- Upright output shaft that swings a robot fish's tail. Both ends stand in the water.
- Datum: mid-length, z up; the lower end mirrors the upper unless stated.
- Bearings 10 x 22 x 6, inner faces at z = ±17.
- Mitre gear, upper side only: hexagon bore of 11 mm, bonded, from z = 10 to 17. The shaft is pushed up through it, and through a 20 mm bore below.
- Rubber O-ring at z = 24.4 to 26.4, then a 10 mm lip seal touching near 29.7.
- Hubs 5 mm thick from z = 32 to 37, with 7 mm square holes, each clamped by an M3 end screw.
- Torque 3.6 N m rated, 8 N m peak, shared by both hubs; ±25° at 2 Hz.
- 3 bar of fresh or sea water outside, grease within.
- Quantity: 20 a year.

Sea water reaches both ends, so the shaft is 316, turned from both sides. That steel is soft under a rubber lip, so the seal lands are plunge ground and hard chromed.

A 13.5 mm collar is the largest diameter. The lower bearing is pressed up to one end of it, and the gear rests on the other. Everything above the collar passes the gear's bore. The gear sits on a 10.92 mm hexagon, whose play the bonding compound fills. The hexagon ends 0.2 mm short, so the upper bearing seats on the gear's back and not on the shaft. Bearing seats are 10.01 mm for a press fit.

The ends are 9.2 mm across with 6.95 mm squares, and a 20° cone lifts each lip onto its land without cutting it. One square alone at rated torque sees 3600 / (0.208 x 6.95³) = 52 MPa; both share the peak at 57 MPa. The shaft stops 0.3 mm inside the hubs, so the end screws clamp hub and not shaft.

CAD program (OpenSCAD, mm):

```openscad
// Tail shaft.

$fn = 96;

ARM_Z = 37;
HUB_T = 5;
HUB_SQUARE = 7;
HUB_PLAY = 0.05;
SHAFT_SQUARE = HUB_SQUARE - HUB_PLAY;
DRIVE_Z = -2;  // the axis of motor and pressure tube
GEAR_BACK = 19;
GEAR_TOE = 12;
// each gear is bonded on a hexagon, whose flats bear 30 MPa at the rated torque and 65 at the peak
HEX = 11;
HEX_CORNER_D = 12.5;
HEX_PLAY = 0.08;
HEX_SHORT = 0.2;
SHAFT_HEX = HEX - HEX_PLAY;
TAIL_BEARING = [10, 22, 6];  // 6900, clearance C3: bore, outside, width
SEAT_OVER = 0.01;  // inner rings are pressed on m5 seats, up to a shoulder
SHAFT_D = TAIL_BEARING[0] + SEAT_OVER;
COLLAR_D = 13.5;
// the seals' lands, plunge ground and then hard chromed; the lips pass clear of the squares and ride up a cone
LAND_D = 9.94;
SHAFT_END_D = 9.2;
CONE_ANGLE = 20;
BEARING_Z = DRIVE_Z + GEAR_BACK;  // inner faces of the tail shaft's bearings
LAND_Z = BEARING_Z + TAIL_BEARING[2];
HUB_Z = ARM_Z - HUB_T;
PITCH = 0.5;  // M3

SHAFT_END = ARM_Z - 0.3;
SHAFT_THREAD = 8;
TAIL_HEX_Z = [DRIVE_Z + GEAR_TOE, BEARING_Z - HEX_SHORT];
EDGE = 0.2;  // chamfer of the shoulders
END_EDGE = 0.3;  // chamfer of the shaft's ends
eps = 0.01;


// A hole down from the origin.
module hole(d, depth) {
    translate([0, 0, -depth])
        cylinder(d = d, h = depth + eps);
}


// A blind thread, drilled two pitches deeper.
module tapped(d, depth, pitch) {
    hole(d, depth);
    hole(d - pitch, depth + 2 * pitch);
}


// What is milled away round a hexagon.
module flats(height, across = SHAFT_HEX) {
    linear_extrude(height)
        difference() {
            circle(across);
            circle(across / 2 / cos(30), $fn = 6);
        }
}


// What is milled away round the square of one end.
module square_waste() {
    linear_extrude(HUB_T)
        difference() {
            circle(SHAFT_D);
            square(SHAFT_SQUARE, center = true);
        }
}


// The tail shaft's outside, as [radius, z].
cone = HUB_Z - (LAND_D - SHAFT_END_D) / 2 / tan(CONE_ANGLE);
end = [
    [LAND_D / 2, cone],
    [SHAFT_END_D / 2, HUB_Z],
    [SHAFT_END_D / 2, SHAFT_END - END_EDGE],
    [SHAFT_END_D / 2 - END_EDGE, SHAFT_END],
    [0, SHAFT_END]
];
middle = [
    [LAND_D / 2, -LAND_Z],
    [SHAFT_D / 2, -LAND_Z + EDGE],
    [SHAFT_D / 2, -BEARING_Z],
    [COLLAR_D / 2 - EDGE, -BEARING_Z],
    [COLLAR_D / 2, -BEARING_Z + EDGE],
    [COLLAR_D / 2, TAIL_HEX_Z[0] - EDGE],
    [COLLAR_D / 2 - EDGE, TAIL_HEX_Z[0]],
    [HEX_CORNER_D / 2, TAIL_HEX_Z[0]],
    [HEX_CORNER_D / 2, TAIL_HEX_Z[1] - EDGE],
    [HEX_CORNER_D / 2 - EDGE, TAIL_HEX_Z[1]],
    [SHAFT_D / 2, TAIL_HEX_Z[1]],
    [SHAFT_D / 2, LAND_Z - EDGE],
    [LAND_D / 2, LAND_Z]
];
shaft_contour = concat(
    [for (i = [len(end) - 1 : -1 : 0]) [end[i][0], -end[i][1]]],
    middle,
    end
);


difference() {
    rotate_extrude()
        polygon(shaft_contour);

    translate([0, 0, TAIL_HEX_Z[0]])
        flats(TAIL_HEX_Z[1] - TAIL_HEX_Z[0] + eps);

    for (turn = [0, 180])
        rotate([turn, 0, 0]) {
            translate([0, 0, HUB_Z])
                square_waste();
            translate([0, 0, SHAFT_END])
                tapped(3, SHAFT_THREAD, PITCH);
        }
}
```
